The deck closes the top of a screed machine's body, carries its control box and leads heat away from it. 100 a year.

Datum: the front wall's outer face, on the centreline; distances run rearward.
- Two aluminium side plates, 7.9 mm thick, stand at ±122 mm. Their top edges have M4 threads at 19, 84, 164, 236 and 276 mm.
- A 270 x 127 mm heat block lies on the deck at 200 mm. It brings 60 W, and its own screws use the threads at 164 and 236 mm.
- The box, 7 kg and 384 x 290 mm, is centred at 139 mm. M5 screws at ±170 mm, 29 and 219 mm, pass through to flanges below, which reach out to ±197 mm.
- Cables pass down 65 mm left, at 74 mm, in a seal for a 40 mm hole.
- An M4 earth screw goes 60 mm left, at 309 mm.
- The body ends at 343 mm and is 252 mm wide.
- Rinsing water mustn't enter over the front wall.

Heat and weather decide the deck. It is one aluminium sheet, 3.42 mm thick, left uncoated so that it conducts from the heat block into the side plates' edges. The alloy is one that bends without cracking.

The main area is 394 x 304 mm: as wide as the flanges, and just longer than the box. Behind it only the body needs closing, so a tongue 252 mm wide runs on to the body's end.

The front edge stands 13 mm ahead of the wall and is bent down to 16 mm. Water drips off there, ahead of the joint, and the lip stiffens the edge.

Three screws on each side are countersunk, as the box sits close above them. The two on each side under the heat block get plain 4.5 mm holes, because the block's own screws pass through. The box's holes are 6 mm, which gives its M5 screws room to find the flanges. The cable hole is 40 mm, and the earth screw has its own M4 thread.

The part in build123d (millimetres):

```python
"""Deck. Bare aluminium on the side plates' edges, to which it leads the control box's heat.

y runs rearward, with the front wall's outer face at y = 196.1; z = 0 is the deck's top face.
"""

from build123d import *

UP = (0, 0, 1)
SIDES = (-1, 1)
BELOW = (Align.CENTER, Align.CENTER, Align.MAX)
GAUGE_14 = 1.9
GAUGE_10 = 3.42
PLATE_8 = 7.94
CLEAR = {3: 3.4, 4: 4.5, 5: 5.5, 6: 6.6, 8: 9}
SINK = 2.24
EDGE_BREAK = 0.3  # on cut edges that a hand meets
ENTRY_HOLE = 40
BODY_HALF = 118
BODY_OUT = BODY_HALF + PLATE_8
INNER_X = BODY_HALF + PLATE_8 / 2
TAIL_Y = 537
FRAME_REAR = 320
DECK_HALF, DECK_FRONT, DECK_REAR, DECK_LIP = 197, 183, 487, 16
DECK_SCREW_Y = (215, 280, 472)
BOX_SCREWS = [(s * 170, FRAME_REAR + t * 95) for s in SIDES for t in SIDES]
BRIDGE_SCREW_Y = (360, 432)
DECK_EARTH = (-60, 505)
ENTRY = (-65, 270)


def pair(span, about=0):
    return [about + s * span / 2 for s in SIDES]


def drilled(d, depth, face, points, sink=0):
    """Holes from points on a face that looks along face, countersunk to the diameter sink."""
    with Locations(*[Plane(origin=p, z_dir=face) for p in points]):
        Cylinder(d / 2, depth, align=BELOW, mode=Mode.SUBTRACT)
        if sink:
            Cone(0, sink / 2, sink / 2, align=BELOW, mode=Mode.SUBTRACT)


def countersunk(m, depth, face, points):
    drilled(CLEAR[m], depth, face, points, SINK * m)


def block(xs, ys, zs, mode=Mode.ADD):
    with Locations((sum(xs) / 2, sum(ys) / 2, sum(zs) / 2)):
        Box(abs(xs[1] - xs[0]), abs(ys[1] - ys[0]), abs(zs[1] - zs[0]), mode=mode)


def outline(plane, *corners):
    """A sketch through corners (u, v) or (u, v, edge): a positive edge is a radius, a negative one a chamfer."""
    with BuildSketch() as sketch:
        with BuildLine():
            Polyline(*[c[:2] for c in corners], close=True)
        make_face()
        for u, v, edge in (c for c in corners if len(c) == 3):
            corner = sketch.vertices().sort_by_distance((u, v, 0))[0]
            fillet(corner, edge) if edge > 0 else chamfer(corner, -edge)
    return plane * sketch.sketch


def folded(plane, t, r, *outside):
    """The section of a sheet whose outer face runs through these corners and turns left by right angles."""
    points = [Vector(p) for p in outside]
    inward = [Vector(), *[(b - a).normalized().rotate(Axis.Z, 90) * t for a, b in zip(points, points[1:])], Vector()]
    inside = [tuple(p + inward[k] + inward[k + 1])[:2] for k, p in enumerate(points)]
    return outline(plane, outside[0], *[(*p, r + t) for p in outside[1:-1]], outside[-1], inside[-1], *[(*p, r) for p in inside[-2:0:-1]], inside[0])


def cut_edges(sheet, t):
    """The outline of a sheet, on both of its faces."""
    across = sheet.edges().filter_by(lambda edge: abs(edge.length - t) < 0.001)
    rims = [face for face in sheet.faces() if any(edge in across for edge in face.edges())]
    return [edge for face in rims for edge in face.edges() if edge not in across and not edge.is_closed]


def brushed(edges, size):
    """Breaks cut edges. A size of 0 leaves the sheet as it comes off the laser or the brake."""
    if size:
        chamfer(edges, size)


edge = EDGE_BREAK

t = GAUGE_10
with BuildPart() as deck:
    extrude(folded(Plane.YZ, t, 4, (DECK_REAR, 0), (DECK_FRONT, 0), (DECK_FRONT, -DECK_LIP)), DECK_HALF, both=True)
    fillet(deck.edges().filter_by(Axis.Z).group_by(Axis.Y)[-1], 8)
    block(pair(2 * BODY_OUT), (DECK_REAR, TAIL_Y + GAUGE_14), (-t, 0))
    brushed(cut_edges(deck, t), edge)
    drilled(CLEAR[5] + 0.5, t, UP, [(x, y, 0) for x, y in BOX_SCREWS])
    countersunk(4, t, UP, [(s * INNER_X, y, 0) for s in SIDES for y in DECK_SCREW_Y])
    drilled(CLEAR[4], t, UP, [(s * INNER_X, y, 0) for s in SIDES for y in BRIDGE_SCREW_Y])
    drilled(4, t, UP, [(*DECK_EARTH, 0)])
    drilled(ENTRY_HOLE, t, UP, [(*ENTRY, 0)])

result = deck.part
```
